- Shoulder and upper arm of a toy robot in one piece. A child turns the arm by hand, and it must stay where it is put.
- Datum: the shoulder axis; x outward from the robot's centre, y rearward, z up.
- Torso, in two halves that close round this part: bearings 14.4 mm in bore at x 46.4 to 48 and 54.6 to 58, a hollow 26 mm across between them, and a pocket 18.6 mm across from x 43.7 to 46.4.
- Ribs in that hollow, 89° forward and 59° rearward of straight down, are to stop the arm 65° up and 35° down from level.
- An O-ring 11 x 2 at x 56.3 gives the friction.
- Forearm, also in two halves: centred at x 75, with a 3.8 mm pin at z -28.4 and a bearing rib at y -18.8, whose window reaches from z -31.9 to -25.2. At pin and rib there is 5.7 mm of room along x. The hole in its top is 10.7 mm along x and 9.7 mm along y, narrowing to 9.1 mm at its inner and outer ends.
- A round cap, 29.2 mm across, closes the outer end at x 80 to 83.
- Load: 20 N in any direction at the hand, 80 mm from the axis. That puts about 75 N on the rib and 55 N on the pin.
- 100,000 a year.

The 20 N pull makes 1,600 N mm at the shoulder. A 14 mm stub takes it, with an 18 mm flange at its end that the torso's halves trap. The O-ring's groove leaves 11.1 mm outside and 7.5 mm inside, the stub's weakest section: 1,600 / 107 mm³ = 15 MPa, which ABS bears. In the 14.4 mm bore the ring is squeezed 17%.

A lug spanning 48° between the bearings meets the torso's ribs. At its root the same moment gives about 5 MPa in shear.

Outside the torso the stub opens into a drum 34 mm across, hollow with a 2 mm floor and a wall of about 3 mm, so that it doesn't sink as a solid one would. The cap closes it.

The upper arm, 10.4 x 9 mm, ends in a foot that hangs on the forearm's pin and reaches forward to the rib. That distance turns the hand's load into two modest forces. The part is stressed more where the foot joins the arm, 5.4 x 8.9 mm, than in the groove: 75 N x 18.8 mm / 71 mm³ = 20 MPa, which ABS bears too. The foot points forward, so the part has a hand of its own. Side cores form the arm and the stub.

CAD program (CadQuery, mm):

```python
"""Left shoulder drum."""

import math
import cadquery as cq

WALL = 2
STUB_R, STUB_FLANGE_R, STUB_END, BEARING_X = 7, 9, 44.6, 46.4
STOP_X, STOP_R, STOP_ARC = (48.6, 53.8), 12.4, 48  # the lug on the stub, between the torso's two bearings
DRUM_R = 17
DRUM_X = (58.8, 83)
CAP_R = 14.6
RING_X = 56.3
RING_CORD = 2
RING_GROOVE_R = 5.55
FOREARM = (75, -36)
LINK_W, LINK_D, LINK_FLUTE = 10.4, 9, (-22, -17.2)
LINK_END = -24.6
LINK_EYE_W = 5.4
LINK_PIN = (0, -28.4)
LINK_PIN_D = 3.8
LINK_FOOT = [(4.4, -24.2), (4.4, -28.1), (0, -33.6), (-2, -33.6), (-21, -31.6), (-21, -25.4), (0, -24)]


def polar(radius, degrees):
    return (radius * math.cos(math.radians(degrees)), radius * math.sin(math.radians(degrees)))


def turned(profile):
    """A profile (place along X, radius) revolved about the X axis."""
    return cq.Workplane("XY").polyline(profile).close().revolve(360, (0, 0, 0), (1, 0, 0))


def drum_hollow():
    inner, outer = DRUM_X
    hollow = turned([
        (STUB_END + 1.5, 0),
        (STUB_END + 1.5, 3.6),
        (inner + WALL, 3.8),
        (inner + WALL, CAP_R - 0.6),
        (outer - 3, CAP_R - 0.4),
        (outer - 3, CAP_R + 0.05),
        (outer - 1, CAP_R + 0.1),
        (outer, CAP_R + 0.6),
        (outer + 9, CAP_R + 0.6),
        (outer + 9, 0),
    ])
    # the corner at the drum's floor
    return hollow.edges(cq.selectors.RadiusNthSelector(2)).fillet(1)


def both_ways(x, z, wide, high, deep):
    """A rectangle in XZ, drafted away from y = 0 on both sides."""
    return (
        cq.Workplane("XZ", origin=(x, 0, z))
        .rect(wide, high)
        .extrude(deep, taper=1)
        .mirror("XZ", union=True)
    )


inner, outer = DRUM_X
groove = RING_CORD * 0.65
stub = [
    (STUB_END - 0.5, 0),
    (STUB_END, STUB_FLANGE_R),
    (BEARING_X - 0.25, STUB_FLANGE_R),
    (BEARING_X - 0.2, STUB_R),
    (RING_X - groove - 0.05, STUB_R),
    (RING_X - groove, RING_GROOVE_R),
    (RING_X + groove, RING_GROOVE_R),
    (RING_X + groove + 0.05, STUB_R),
    (inner - 0.6, STUB_R),
]
drum = turned([*stub, (inner, DRUM_R), (outer, DRUM_R), (outer + 0.3, 0)])
drum = drum.edges("%CIRCLE").edges(">X").fillet(1.2)
drum = drum.edges(cq.selectors.RadiusNthSelector(-1)).edges("<X").fillet(0.8)

lug = (
    cq.Workplane("YZ", origin=(STUB_END, 0, 0))
    .polyline([(0, 0), polar(STOP_R, -90 - STOP_ARC / 2), (0, -STOP_R), polar(STOP_R, -90 + STOP_ARC / 2)])
    .close()
    .extrude(inner - STUB_END)
    .intersect(both_ways(sum(STOP_X) / 2, -STOP_R / 2, STOP_X[1] - STOP_X[0], STOP_R + 2, STUB_R))
)

# the upper arm
link = both_ways(FOREARM[0], (LINK_END + 2 - DRUM_R) / 2, LINK_W, 2 - DRUM_R - LINK_END, LINK_D / 2)
foot = (
    cq.Workplane("YZ", origin=(70, 0, 0))
    .polyline(LINK_FOOT)
    .close()
    .extrude(10)
    .faces("<Y")
    .edges("|X")
    .fillet(1)
    .intersect(both_ways(FOREARM[0], LINK_PIN[1], LINK_EYE_W, 16, 22))
)

# the flutes narrow toward the web in the middle of the arm
flute_depth = LINK_D - WALL / 2
flare = 2 * flute_depth * math.tan(math.radians(1))
flutes = (
    cq.Workplane("XZ", origin=(FOREARM[0], LINK_D, sum(LINK_FLUTE) / 2))
    .rarray((LINK_W - WALL) / 2, 1, 2, 1)
    .rect(LINK_W / 2 - 1.5 * WALL + flare, LINK_FLUTE[1] - LINK_FLUTE[0] + flare)
    .extrude(flute_depth, taper=1)
)

pin_hole = (
    cq.Workplane("YZ", origin=(70, *LINK_PIN))
    .circle((LINK_PIN_D + 0.1) / 2)
    .extrude(12)
)

result = (
    drum.union(lug)
    .union(link)
    .union(foot)
    .cut(flutes)
    .cut(flutes.mirror("XZ"))
    .cut(drum_hollow())
    .cut(pin_hole)
)
```
